Design the driving gear for a toy robot kit; 140,000 a year. One piece has to do three jobs:

- drive an 80-tooth spur gear, module 1, 20°, at 50 mm centres, four to one;
- drive a 40-tooth gear of the same kind at 30 mm centres;
- mesh with a second copy of itself, the two axes crossing at right angles, one to one, with the flat back of each gear 14.9 mm from the other's axis.

It slides by hand onto a plastic cross-shaped axle, 6.4 mm across with arms 2 mm wide, and must stay put without a screw. Along the axle there is 10 mm between the frame and the next moving layer. The worst torque is 0.18 N m with the motor stalled; normal speed is up to 175 rpm. It runs dry, in the open, where children handle it.

Four to one against 80 teeth at 50 mm centres gives 20 teeth of module 1, 22 mm outside. For the right-angle job I let the straight teeth, 4.9 mm long, run on into a 45° bevel 2.5 mm high. Two copies then meet on their bevels, and no separate bevel gear is needed. The whole gear is 7.4 mm thick and fits the 10 mm layer.

Acetal runs dry and moulds accurately. At stall the tooth force is 0.18 N m / 10 mm = 18 N, and the straight part sees 18 / (4.9 × 1 × 0.32) = 11.5 MPa, which acetal carries easily. The bevel is weaker: halfway along its 3.5 mm teeth the radius is 8.75 mm and the module 0.875, so the force is 20.6 N and the stress 20.6 / (3.5 × 0.875 × 0.32) = 21 MPa. That is still only a third of acetal's strength of some 65 MPa. I thin each tooth by 0.16 mm, which gives backlash for hand-built centres.

The cross bore is 0.02 mm tight, and over its first 2.8 mm a small rib bears on the tip of each arm and crushes to grip. A ring-shaped recess, 4.2 mm deep, separates hub and rim. It leaves about 2 mm under the tooth roots, so the teeth do not sink as they cool.

CAD program (FreeCAD, mm):

```python
"""Small gear."""

import math
import FreeCAD as App
import Part
from FreeCAD import Vector

GRIP_L = 2.8  # length of the crush ribs in the bore
AXLE_GRIP = 0.02
RIB_CRUSH, RIB_R = 0.2, 0.6  # crush ribs in the cross bore: tight by twice the moulding tolerance
AXLE_D, AXLE_ARM = 6.4, 2
MODULE, PRESSURE_ANGLE, BACKLASH = 1, 20, 0.16
SMALL_Z = 20
GEAR_FACE, GEAR_CONE, GEAR_HUB_R = 4.9, 2.5, 4.5
SMALL_DISH_R, SMALL_DISH, SMALL_CORE_R, SMALL_CORE = 5.6, 1.5, 6.8, 4.2


def polar(radius, angle):
    return Vector(radius * math.cos(math.radians(angle)), radius * math.sin(math.radians(angle)), 0)


def cross(grow=0.0):
    """The section of a cross axle, larger by grow across every pair of faces."""
    r, a = (AXLE_D + grow) / 2, (AXLE_ARM + grow) / 2
    x = math.sqrt(r**2 - a**2)
    edges = []
    for k in range(4):
        turn = App.Rotation(Vector(0, 0, 1), 90 * k)
        inner, low, tip, high, corner = (
            turn.multVec(p) for p in (Vector(a, -a, 0), Vector(x, -a, 0), Vector(r, 0, 0), Vector(x, a, 0), Vector(a, a, 0))
        )
        edges += [Part.makeLine(inner, low), Part.Arc(low, tip, high).toShape(), Part.makeLine(high, corner)]
    return Part.Face(Part.Wire(edges))


def cross_bore(low, high):
    """The gripping stretch of a bore for a cross axle: over its first GRIP_L a crush rib bears on the tip of each arm."""
    bore = cross(-AXLE_GRIP).translated(Vector(0, 0, low)).extrude(Vector(0, 0, high - low))
    rib = Part.makeCylinder(RIB_R, GRIP_L, Vector((AXLE_D - RIB_CRUSH) / 2 + RIB_R, 0, low))
    ribs = [rib.rotated(Vector(0, 0, 0), Vector(0, 0, 1), 90 * k) for k in range(4)]
    return bore.cut(ribs)


def tooth_outline(teeth, module=MODULE, shift=0.0, addendum=1.0, dedendum=1.25, backlash=BACKLASH):
    """The outline of an involute gear, with a tooth on +x."""
    angle, pitch_r = math.radians(PRESSURE_ANGLE), module * teeth / 2
    base, tip, root = pitch_r * math.cos(angle), pitch_r + module * (addendum + shift), pitch_r - module * (dedendum - shift)
    start = max(base, root)
    involute = lambda a: math.tan(a) - a
    half = lambda r: math.degrees((module * (math.pi / 2 + 2 * shift * math.tan(angle)) - backlash) / (2 * pitch_r) + involute(angle) - involute(math.acos(min(base / r, 1))))
    flank, step, edges = (start, 0.6 * start + 0.4 * tip, tip), 360 / teeth, []
    for k in range(teeth):
        up, down = ([polar(r, k * step + way * half(r)) for r in flank] for way in (-1, 1))
        foot_up, foot_down, foot_next = (polar(root, a) for a in (k * step - half(start), k * step + half(start), (k + 1) * step - half(start)))
        if start > root:
            edges.append(Part.makeLine(foot_up, up[0]))
        edges += [Part.Arc(*up).toShape(), Part.makeLine(up[-1], down[-1]), Part.Arc(*down[::-1]).toShape()]
        if start > root:
            edges.append(Part.makeLine(down[0], foot_down))
        edges.append(Part.makeLine(foot_down, foot_next))
    return Part.Wire(edges)


def kit_teeth(teeth):
    """Straight teeth that end in a 45 degree bevel, so that two gears mesh in line or at right angles."""
    outline = tooth_outline(teeth)
    bevel = outline.scaled(1 - GEAR_CONE / (MODULE * teeth / 2))
    return Part.makeLoft([outline, outline.translated(Vector(0, 0, GEAR_FACE)), bevel.translated(Vector(0, 0, GEAR_FACE + GEAR_CONE))], True, True)


top = GEAR_FACE + GEAR_CONE
gear = kit_teeth(SMALL_Z)
dish_floor_r = SMALL_DISH_R - SMALL_DISH * math.tan(math.radians(10))
gear = gear.cut(Part.makeCone(dish_floor_r, SMALL_DISH_R, SMALL_DISH, Vector(0, 0, top - SMALL_DISH)))
core = Part.makeCone(SMALL_CORE_R, SMALL_CORE_R - 0.1, SMALL_CORE)
core = core.cut(Part.makeCone(GEAR_HUB_R, GEAR_HUB_R + 0.1, SMALL_CORE))
gear = gear.cut(core)
gear = gear.cut(cross_bore(0, top))

result = gear.removeSplitter()
Part.show(result)
```
